The returning upper run of a rubber track is held up by pairs of discs, one at each end of a turning axle. Design the disc.

- Measure outward from the track's middle plane. The bearing's inner ring, which the disc clamps, ends at 41. The bearing's boss is 52 across and ends at 50.
- A seal sleeve of 28 bore sits on the disc from 42 to 50.
- The axle's seat is 18 mm; an M16 nut, 24 across flats, clamps the disc at 62.
- The track's guide horns hang 24 mm below its running face, out to 47, and pass over the boss.
- The axle's height can follow the disc's size, up to 140 mm diameter.
- Load: up to 65 N a disc, with knocks of ten times that.
- Mud and jet-washing; 1,600 a year.

The horns set the diameter. A horn 24 deep over a boss of 26 radius needs more than 50 mm of roller radius. I take 125 mm diameter, so the horns pass the boss by 12 mm, with room for mud and wear.

The rim runs from 52 to 80. It stands 2 mm off the boss and 5 mm off the horns. The web is 7 mm thick and flush with the rim's inner edge, which gives the horns a smooth wall. With 65 N on it, the disc needs no ribs, and the open side draws cleanly from the sand.

The nut clamps at 62, well inside the rim, which keeps the axle short. The hub rises round it to 76 as a collar with a 40 mm recess, wide enough for a socket on the nut. A 28 mm nose carries the seal's sleeve and clamps the bearing.

Ductile iron is cast, then turned from both sides.

The model, in CadQuery:

```python
"""Carrier roller."""

import cadquery as cq

LEAD = 1  # lead-in chamfer
EDGE = 0.5  # broken edge
WHEEL_IN = 52
RIM_T = 6
WEB_T = 7
CARRIER_D = 125
CARRIER_OUT = 80
CARRIER_HUB_D, CARRIER_RECESS_D, CARRIER_CROWN = 60, 40, 76
NOSE_Z = 41
TOP = dict(seal=28, seat=18, face=62)


def rings(*places):
    """A filter for the circular edges at the given (radius, z) places."""
    return lambda e: e.geomType() == "CIRCLE" and any(
        abs(e.radius() - r) < 1e-3 and abs(e.Center().z - z) < 1e-3 for r, z in places
    )


rim, hub, web, crown = CARRIER_D / 2, CARRIER_HUB_D / 2, WHEEL_IN + WEB_T, CARRIER_CROWN
seat, seal, recess = TOP["seat"] / 2, TOP["seal"] / 2, CARRIER_RECESS_D / 2
section = [
    (seat, NOSE_Z),
    (seal, NOSE_Z),
    (seal, WHEEL_IN),
    (rim, WHEEL_IN),
    (rim, CARRIER_OUT),
    (rim - RIM_T - 1, CARRIER_OUT),
    (rim - RIM_T - 3, web),
    (hub + 1, web),
    (hub, crown),
    (recess, crown),
    (recess, TOP["face"]),
    (seat, TOP["face"]),
]

roller = cq.Workplane("XZ").polyline(section).close().revolve(360, (0, 0, 0), (0, 1, 0))
roller = roller.edges().filter(rings((rim - RIM_T - 3, web), (hub + 1, web))).fillet(5)
roller = roller.edges().filter(rings((rim, WHEEL_IN), (rim, CARRIER_OUT))).chamfer(1.5)
roller = roller.edges().filter(rings((seal, NOSE_Z), (recess, crown))).chamfer(LEAD)
roller = roller.edges().filter(rings((seat, NOSE_Z), (seat, TOP["face"]))).chamfer(EDGE)

result = roller
```
